The lifting tower on a gantry's carriage is 315 mm high and stands on a flat deck. This rib props one of its walls. It stands square to wall and deck, with 150 mm of deck free in front of the wall. When the bridge stops in an emergency, the swinging ram tips the tower with 1.25 kN m, shared by two ribs on each side; the opposite walls' outer faces are 206 mm apart. An 11 mm motor cable must pass through the rib, centred 72 mm out from the wall and 49 mm up, as must a 4 mm oil hose, 61 mm out and 77 to 80 mm up. Wall and deck can be drilled to suit. Each machine takes three, so the yearly need is 120; the fourth rib is a plain one without windows, made separately.

A rib works by moving the hold-down screws away from the tower. With the outer foot screw 85 mm from the wall, the screws on opposite sides are 376 mm apart. The tipping moment then pulls on each outer screw with 1,250,000 / 376 / 2 = 1.7 kN, which M6 carries.

The profile is flat, so it is laser-cut from 12 mm aluminium plate: 130 mm at the foot, 46 mm at the top and 300 mm high. The sloping edge drops metal where the moment is small. Two M6 threads, 15 mm deep, go into the foot and two into the wall edge; 12 mm of plate leaves 3 mm beside each.

Three round windows lighten the rib. The lowest, 56 mm across, is placed so that both cable and hose pass inside it. All three stay clear of the threads.

CAD program (build123d, mm):

```python
"""Tower gusset."""

from build123d import *

UP = (0, 0, 1)
LEFT = (-1, 0, 0)
FRONT = (0, -1, 0)
PITCH = {4: 0.7, 5: 0.8, 6: 1, 8: 1.25, 10: 1.5, 12: 1, 16: 1.5}  # thread size: pitch; this part has M6 only
BLIND = 15  # depth of thread in blind holes
CORNER_R = 6
RIB_T = 12
RIB_W = 130
RIB_H = 300
RIB_TOP = 46
RIB_TOE = 40
RIB_WINDOWS = ((60, 62, 56), (45, 160, 40), (30, 243, 24))  # out from the wall, up, diameter
RIB_WALL_SCREWS, RIB_FOOT_SCREWS = (100, 215), (25, 85)


def facing(way, *points):
    """Places at these points, with z along way: out of the face that holes go into."""
    return [Plane(origin=p, z_dir=way).location for p in points]


def grid(xs, ys, z=0.0, way=UP):
    return facing(way, *[(x, y, z) for x in xs for y in ys])


RIB_FOOT_HOLES, RIB_EDGE_HOLES = grid(RIB_FOOT_SCREWS, [0], RIB_T / 2, FRONT), grid([0], RIB_WALL_SCREWS, RIB_T / 2, LEFT)


def drilled(places, d, depth=None):
    with Locations(*places):
        Hole(d / 2, depth)


def tapped(places, size, depth=None):
    """Tapped through, or blind to a depth, with the drill two pitches deeper."""
    drilled(places, size, depth)
    if depth:
        drilled(places, size - PITCH[size], depth + 2 * PITCH[size])


windows = RIB_WINDOWS

with BuildPart() as part:
    with BuildSketch() as outline:
        Polygon((0, 0), (RIB_W, 0), (RIB_W, RIB_TOE), (RIB_TOP, RIB_H), (0, RIB_H), align=None)
        fillet(outline.vertices().filter_by(lambda v: v.X > 0 and v.Y > 0), 2 * CORNER_R)
        for x, y, d in windows:
            with Locations((x, y)):
                Circle(d / 2, mode=Mode.SUBTRACT)
    extrude(amount=RIB_T)
    tapped(RIB_FOOT_HOLES + RIB_EDGE_HOLES, 6, BLIND)

result = part.part
```
